Keep a handset's plug from being tugged out of its socket under a sofa. You pivot on the socket and hold the plug from behind; a user opens and shuts you by hand, without tools.

Datum: the pivot's axis. The socket is a PVC block, 16.6 mm square, whose own axis runs 4.5 mm to one side of the pivot. Two 6 mm pins stick out of opposite faces, 20.2 mm over their ends. On the same faces, 6.5 mm forward of the pivot and 2.6 toward the socket's axis, is a dimple 2.2 mm wide and 0.45 deep, which can keep you shut. The plug sits on the socket's axis. Its shoulder ends about 38 mm forward, and an 8 mm round tail follows.

You must swing at least 110 degrees, to clear the plug. Dry rooms; 50,000 a year.

The latch has to spring over its pins, its dimples and the plug's tail, so I mould it in PA6, which bends without breaking.

Two cheeks, 1.6 mm thick and 17 mm apart, straddle the socket with 0.2 mm on each side. Their ears have 6.3 mm holes for the pins. The back wall that joins the cheeks starts only 10 mm forward of the pivot. This leaves the ears free to spread over the pins and lets the latch swing about 130 degrees.

A nub inside each ear reaches 0.35 mm past the socket's face and drops into the dimple, which keeps the latch shut.

Across the front end, 40 mm from the pivot, is a fork. Its 8.2 mm eye lies on the plug's axis, and its throat of 7 mm snaps over the 8 mm tail; the mouth flares to guide it. A lug on the back of each cheek gives a finger something to push.

The model, in FreeCAD:

```python
"""Socket latch."""

import math
import FreeCAD as App
import Part
from FreeCAD import Vector

FINE_DRAFT = 0.6
SOCKET_HALF = 8.3
LATCH_HEIGHT = 20.2
LATCH_WALL = 1.6
LATCH_PIN = 6
LATCH_OFFSET = 4.5
LATCH_ARM, LATCH_CLAW, LATCH_LENGTH, LATCH_BACK_FROM, LATCH_EAR = 21, 30.5, 40, 10, 6
LATCH_REACH = (7, 1.5, 8.5, 8.5)  # from the pin: arm, notch and claw toward the socket, finger lug away from it
LATCH_EYE, LATCH_THROAT = 8.2, 7  # the fork snaps over the 8 mm tail of the handset's plug, behind its shoulder
NUB_AT, NUB_D, NUB_CATCH = (6.5, -2.6), 2.4, 0.35  # a nub inside each ear drops into a dimple of the socket
LATCH_BACK = SOCKET_HALF - LATCH_OFFSET + 0.03
LATCH_HEEL = LATCH_BACK + LATCH_WALL


def tan(degrees):
    return math.tan(math.radians(degrees))


def outline(corners):
    """A polygon in XY through (x, y) or (x, y, corner radius)."""
    points = [Vector(c[0], c[1], 0) for c in corners]
    edges = []
    first = last = None
    for i, p in enumerate(points):
        r = corners[i][2] if len(corners[i]) > 2 else 0
        start = end = p
        if r:
            a = (points[i - 1] - p).normalize()
            b = (points[(i + 1) % len(points)] - p).normalize()
            angle = a.getAngle(b) / 2
            start = p + a * (r / math.tan(angle))
            end = p + b * (r / math.tan(angle))
            middle = p + (a + b).normalize() * (r / math.sin(angle) - r)
        if last is None:
            first = start
        else:
            edges.append(Part.LineSegment(last, start).toShape())
        if r:
            edges.append(Part.Arc(start, middle, end).toShape())
        last = end
    edges.append(Part.LineSegment(last, first).toShape())
    return Part.Face(Part.Wire(edges))


def full_height(face):
    """Extrude a face in XY over the height of the latch."""
    return face.translated(Vector(0, 0, -LATCH_HEIGHT / 2)).extrude(Vector(0, 0, LATCH_HEIGHT))


def latch_side():
    """One cheek of the latch: an ear on the pin, an arm, and a claw that closes behind the handset's plug."""
    arm, notch, claw, lug = LATCH_REACH
    side = full_height(outline([
        (-LATCH_EAR, 0), (-LATCH_EAR, -arm, 6), (LATCH_ARM, -arm, 1), (LATCH_ARM + 2, -notch, 1),
        (LATCH_CLAW - 0.5, -notch, 1), (LATCH_CLAW + 0.5, -claw, 2),
        (LATCH_LENGTH, -claw), (LATCH_LENGTH, LATCH_HEEL), (LATCH_CLAW - 1, LATCH_HEEL),
        (LATCH_CLAW - 1.5, lug, 1), (LATCH_ARM, lug, 1),
        (LATCH_ARM - 0.5, LATCH_HEEL), (0, LATCH_HEEL)]))
    ear = Part.makeCylinder(LATCH_EAR + 0.2, LATCH_HEIGHT, Vector(0, 0, -LATCH_HEIGHT / 2))
    return side.fuse(ear).removeSplitter()


def latch_channel(start, end, waist):
    """The room between the cheeks from x = start to end, opening from its waist toward the socket and away from it."""
    gap, flare = LATCH_HEIGHT / 2 - LATCH_WALL, LATCH_LENGTH * tan(FINE_DRAFT)
    low, high = waist - LATCH_LENGTH, waist + LATCH_LENGTH
    corners = [(low, -gap - flare), (waist, -gap), (high, -gap - flare),
               (high, gap + flare), (waist, gap), (low, gap + flare)]
    points = [Vector(start, y, z) for y, z in corners]
    return Part.Face(Part.makePolygon(points + points[:1])).extrude(Vector(end - start, 0, 0))


def latch_eye():
    """The fork's keyhole, on the socket's axis when the latch is shut, with a flared lead-in."""
    throat, mouth, waist = LATCH_THROAT / 2, -LATCH_REACH[2] - 0.5, -LATCH_OFFSET - 2.6
    r = LATCH_EYE / 2
    neck = -LATCH_OFFSET - math.sqrt(r ** 2 - throat ** 2)
    points = [Vector(LATCH_LENGTH, y, z) for y, z in [
        (neck, -throat), (waist, -throat), (mouth, -throat - 1.6),
        (mouth, throat + 1.6), (waist, throat), (neck, throat)]]
    edges = [Part.LineSegment(a, b).toShape() for a, b in zip(points, points[1:])]
    edges.append(Part.Arc(points[-1], Vector(LATCH_LENGTH, -LATCH_OFFSET + r, 0), points[0]).toShape())
    return Part.Face(Part.Wire(edges)).extrude(Vector(-LATCH_WALL, 0, 0))


half = LATCH_HEIGHT / 2
latch = latch_side()
# Two cheeks on a back wall; the ears stand free, so that they spring over the pins
back = Part.makeBox(2 * LATCH_LENGTH - LATCH_BACK_FROM, LATCH_WALL, LATCH_HEIGHT,
                    Vector(LATCH_BACK_FROM, LATCH_BACK, -half))
latch = latch.cut(latch_channel(-2 * LATCH_EAR, LATCH_BACK_FROM, NUB_AT[1]))
latch = latch.cut(latch_channel(LATCH_BACK_FROM, LATCH_LENGTH, LATCH_BACK).cut(back))
# The fork across its end
claw, lean = LATCH_REACH[2], LATCH_HEIGHT * tan(FINE_DRAFT)
fork = [(LATCH_LENGTH, -claw), (LATCH_LENGTH, LATCH_HEEL), (LATCH_LENGTH - LATCH_WALL, LATCH_HEEL), (LATCH_LENGTH - LATCH_WALL + lean, -claw)]
latch = latch.fuse(full_height(outline(fork))).removeSplitter()
latch = latch.cut(latch_eye())
nub_r = (NUB_D + 0.3) / 2
nub_from = half - LATCH_WALL + 0.2
nub_height = nub_from - (SOCKET_HALF - NUB_CATCH)
for way in (1, -1):
    nub = Part.makeCone(nub_r, nub_r - nub_height * tan(45), nub_height,
                        Vector(NUB_AT[0], NUB_AT[1], way * nub_from), Vector(0, 0, -way))
    latch = latch.fuse(nub)
latch = latch.cut(Part.makeCylinder((LATCH_PIN + 0.3) / 2, LATCH_HEIGHT, Vector(0, 0, -half)))

result = latch.removeSplitter()
Part.show(result)
```
